This cup is a robot gripper's air cylinder and its foot on a 64 mm wrist plate; 1,000 are needed a year, for indoor use. With heights from the plate, a 42.5 mm magnetic piston rests at 3 mm and rises 6.7 mm under up to 8 bar, its 40 x 1.8 O-ring starting at 6 mm, and above it the head sits at 22 mm with a sealed 43.7 mm spigot down to 17 mm, three M4 x 25 screws from below (90, 210, 330°) and a 3 mm dowel (350°), at 27 mm radius. The plate has M6 screws from below or M5 from above (30, 150, 270°) and 4 mm dowels (0, 180°) at 28 mm radius, and air feeds at 250 and 290°, 25 mm radius; M5 air fittings go between those feeds, which M3 x 3 set screws plug when the fittings are used; a 2 mm ball, pressed in from the side, closes the outer end of each cross drilling (250 and 290°), and two 4 mm switches slide in from above near 150°.

The bolt circle sets the wall. M6 threads at 28 mm radius come within 25 mm of the axis, which leaves 3.5 mm beside a 43 mm bore. I turn the cup from 6061-T6 bar, drill and mill it, and hard-anodise it; aluminium lets the switches sense the magnet.

- **Floor:** 3 mm. Air at 8 bar alone puts about 31 MPa in it; the plate behind it backs the piston's push.
- **Ducts:** 1.5 mm, at heights 4 and 16 mm, so one always opens below the piston's seal and one above it.
- **Mouth:** a 43.8 mm register centres the spigot. The piston's O-ring stands at 43.6 mm, so it passes the upper duct untouched, then a 20° ramp squeezes it into the bore.
- **Fixings:** M6 threads 12 mm deep, with 5.1 mm cores drilled right through for M5 screws.
- **Switch slots:** 6.5 mm deep and open at both ends, leaving 4 mm to the bore.

The model, in build123d:

```python
"""Cylinder."""

from math import cos, radians, sin, tan
from build123d import *

ARMS = (90, 210, 330)
VALLEYS = tuple((arm + 60) % 360 for arm in ARMS)
FRONT = VALLEYS[1]
BORE_D = 43
LEAD_IN = 0.3
RAMP = 20  # slope of every edge that a fitted seal passes
DRILL_POINT, JIG_POINT = 140, 118
REAM_STOCK, REAM_RUNOUT = 0.2, 0.8
PITCH = {3: 0.5, 4: 0.7, 5: 0.8, 6: 1}
REGISTER_D, REGISTER_Z, MOUTH_D = 43.8, 15.1, 45  # the bore widens above the piston seal's track, so that the seal goes in clear of duct B
CYLINDER_D, CYLINDER_H, CYLINDER_EDGE = 64, 22, 0.5
FLOOR = 3
MOUNT_R, MOUNT_D = 28, 5.1  # M5 screws pass from above, through the cores of the M6 threads (6H: 5.15 at most)
MOUNT_M, MOUNT_THREAD = 6, 12  # M6 screws from below
LOCATE_AT, LOCATE_D, LOCATE_DEPTH = (0, 180), 4, 7  # for ISO 2338 dowels in the wrist plate
SCREW_R = 27
SCREW_CLEAR_D, SCREW_SINK_D, SCREW_SINK = 4.5, 7.5, 4.5
DOWEL_AT = 350
DOWEL_D = 3
DOWEL_DEPTH = 5.3
DOWEL_PRESS_D = DOWEL_D - 0.02
PORT_AT, PORT_Z, PORT_M = (FRONT - 15, FRONT + 15), 10, 5  # M5 air ports: A opens, B closes
SPOT_D, SPOT_DEPTH = 9, 0.4
PORT_THREAD, PORT_DRILL = 5, 8
DUCT_AT, DUCT_Z = (FRONT - 20, FRONT + 20), (4, 16)  # cross drillings under and over the piston
DUCT_D = 1.5
BALL_SEAT_D, BALL_SEAT_DEPTH = 1.95, 2  # the ball swages its own seal into the reamed seat
RISER_R, RISER_DEPTH = 25, (12.5, 17.5)  # from the M3 bottom ports to side ports and cross drillings
PLUG_M, PLUG_THREAD = 3, 4  # M3 bottom ports; for supply without hoses, 3.5 x 1 O-rings in the wrist plate seal round them
SWITCH_AT = (VALLEYS[0] - 15, VALLEYS[0] + 15)  # C-slots for 4 mm round magnetic switches, which slide in from above, between two of the head's three arms
SWITCH_D, SWITCH_MOUTH, SWITCH_DEPTH = 4.2, 3.2, 6.5
SWITCH_R = CYLINDER_D / 2 - SWITCH_DEPTH + SWITCH_D / 2
ON_BASE = (Align.CENTER, Align.CENTER, Align.MIN)
FROM_LEFT = (Align.MIN, Align.CENTER)


def polar(angle, along, across=0, z=0):
    """The point so far along a ray from the axis, and so far to its left."""
    c, s = cos(radians(angle)), sin(radians(angle))
    return (along * c - across * s, along * s + across * c, z)


def facing(angle, along, across=0, z=0):
    """An upright plane that looks outward along a ray; its y is up."""
    return Plane(polar(angle, along, across, z), x_dir=polar(angle + 90, 1), z_dir=polar(angle, 1))


def below(angle, radius):
    return Plane(polar(angle, radius), z_dir=(0, 0, -1))


def tap_drill(thread):
    return thread - PITCH[thread]


def point_length(d, angle=DRILL_POINT):
    return d / 2 / tan(radians(angle / 2))


def hole_form(*steps, point=DRILL_POINT, chamfered=None):
    """A stepped hole down from z = 0: (diameter, depth) for each step, a drill point, and a lead-in on one step."""
    outline, top = [(0, 0)], 0
    for k, (d, depth) in enumerate(steps):
        outline += [(d / 2 + LEAD_IN, -top), (d / 2, -top - LEAD_IN)] if k == chamfered else [(d / 2, -top)]
        outline.append((d / 2, -depth))
        top = depth
    with BuildPart(mode=Mode.PRIVATE) as form:
        with BuildSketch(Plane.XZ):
            Polygon(*dict.fromkeys(outline), (0, -top - point_length(d, point)), align=None)
        revolve(axis=Axis.Z)
    return form.part


def dowel_hole(d, depth):
    return hole_form((d, depth), (round(d) - REAM_STOCK, depth + REAM_RUNOUT), chamfered=0)


def ramp_length(small_d, large_d):
    return (large_d - small_d) / 2 / tan(radians(RAMP))


outer, bore, edge = CYLINDER_D / 2, BORE_D / 2, CYLINDER_EDGE
with BuildPart() as cylinder:
    with BuildSketch(Plane.XZ):
        Polygon((0, 0), (outer - edge, 0), (outer, edge), (outer, CYLINDER_H - edge), (outer - edge, CYLINDER_H),
                (MOUTH_D / 2, CYLINDER_H), (REGISTER_D / 2, CYLINDER_H - ramp_length(REGISTER_D, MOUTH_D)), (REGISTER_D / 2, REGISTER_Z),
                (bore, REGISTER_Z - ramp_length(BORE_D, REGISTER_D)), (bore, FLOOR), (0, FLOOR), align=None)
    revolve(axis=Axis.Z)
    # Wrist plate face: three M6 threads and two dowel holes on a 56 mm circle
    with Locations(*[below(valley, MOUNT_R) for valley in VALLEYS]):
        add(hole_form((MOUNT_M, MOUNT_THREAD), (MOUNT_D, CYLINDER_H), chamfered=0), mode=Mode.SUBTRACT)
    with Locations(*[polar(valley, MOUNT_R, z=CYLINDER_H - LEAD_IN) for valley in VALLEYS]):
        Cone(MOUNT_D / 2, MOUNT_D / 2 + LEAD_IN, LEAD_IN, align=ON_BASE, mode=Mode.SUBTRACT)
    with Locations(*[below(angle, MOUNT_R) for angle in LOCATE_AT]):
        add(dowel_hole(LOCATE_D, LOCATE_DEPTH), mode=Mode.SUBTRACT)
    # Screws and dowel to the head
    with Locations(*[below(arm, SCREW_R) for arm in ARMS]):
        add(hole_form((SCREW_SINK_D, SCREW_SINK), (SCREW_CLEAR_D, CYLINDER_H)), mode=Mode.SUBTRACT)
    with Locations(polar(DOWEL_AT, SCREW_R, z=CYLINDER_H)):
        add(dowel_hole(DOWEL_PRESS_D, DOWEL_DEPTH), mode=Mode.SUBTRACT)
    # Air ways: side port, riser from the bottom port, cross drilling into the bore
    for port, duct, duct_z, riser in zip(PORT_AT, DUCT_AT, DUCT_Z, RISER_DEPTH):
        with Locations(facing(port, outer, z=PORT_Z)):
            add(hole_form((SPOT_D, SPOT_DEPTH), (PORT_M, SPOT_DEPTH + PORT_THREAD), (tap_drill(PORT_M), SPOT_DEPTH + PORT_DRILL), chamfered=1), mode=Mode.SUBTRACT)
        with Locations(below(duct, RISER_R)):
            add(hole_form((PLUG_M, PLUG_THREAD), (tap_drill(PLUG_M), riser)), mode=Mode.SUBTRACT)
        with Locations(facing(duct, outer, z=duct_z)):
            add(hole_form((BALL_SEAT_D, BALL_SEAT_DEPTH), point=JIG_POINT), mode=Mode.SUBTRACT)
            add(hole_form((DUCT_D, outer - bore + 1)), mode=Mode.SUBTRACT)
    # Switch slots
    with BuildSketch():
        with Locations(*[Location(polar(angle, SWITCH_R), angle) for angle in SWITCH_AT]):
            Circle(SWITCH_D / 2)
            Rectangle(outer, SWITCH_MOUTH, align=FROM_LEFT)
    extrude(amount=CYLINDER_H, mode=Mode.SUBTRACT)
    with Locations(*[polar(angle, SWITCH_R, z=CYLINDER_H - LEAD_IN) for angle in SWITCH_AT]):
        Cone(SWITCH_D / 2, SWITCH_D / 2 + LEAD_IN, LEAD_IN, align=ON_BASE, mode=Mode.SUBTRACT)

result = cylinder.part
```
